Two small code cameras sit back to back at the centre of a robot's lift: one reads the rack above, the other the floor below. This part carries both on top of a fixed hollow hub.
- Hub: bore 72 mm, outside 100 mm, four M5 threads on an 86 mm circle.
- A bearing's inner ring, 100 to 108 mm in diameter, lies flush with the hub's top and must be kept from rising.
- A gear turns round the part, with a 120 mm opening.
- Each camera has a 32 mm square body and two holes for M3 screws, 42 mm apart, in a 4 mm flange. The lower one hangs in the hub.
- The upper camera's 3.5 mm cable must pass down into the hub without chafing.

200 are needed each year.

With both cameras on one axis, their screws would meet if they used the same holes. I turn one camera by a quarter, so four M3 threads on a 42 mm circle serve both, two from each side.

The disc is 106 mm in diameter. It laps the bearing's inner ring by 3 mm all round and stays 7 mm clear of the turning gear. Four 5.5 mm holes match the hub.

Its load is only the cameras, so 4 mm of aluminium 5052 suffices. The thickness is there for the threads: an 8 mm screw through the 4 mm flange fills them. An 8 mm hole with a rubber grommet, 29 mm from the centre, takes the cable down beside the camera and inside the hub's bore. The disc is laser-cut, tapped and powder-coated dark, with the threads masked.

The part in OpenSCAD (millimetres):

```openscad
// Camera plate.

$fn = 180;

HUB_TOP_PCD = 86;
CAMERA_PLATE_T = 4;
CODE_PITCH = 42;
CODE_CABLE = [8, -28];
GROMMET_HOLE = 8;
CLEAR_M5 = 5.5;

eps = 0.01;

function polar(r, angle) = [r * cos(angle), r * sin(angle)];

function circle_of(pcd, count, start = 45) =
    [for (k = [0 : count - 1]) polar(pcd / 2, start + 360 * k / count)];

module holes(spots, d) {
    for (p = spots)
        translate([p[0], p[1], -eps])
            cylinder(h = CAMERA_PLATE_T + 2 * eps, d = d);
}

difference() {
    cylinder(h = CAMERA_PLATE_T, r = 53);
    holes(circle_of(HUB_TOP_PCD, 4, 0), CLEAR_M5);
    holes(circle_of(CODE_PITCH, 4, 0), 3);
    holes([CODE_CABLE], GROMMET_HOLE);
}
```
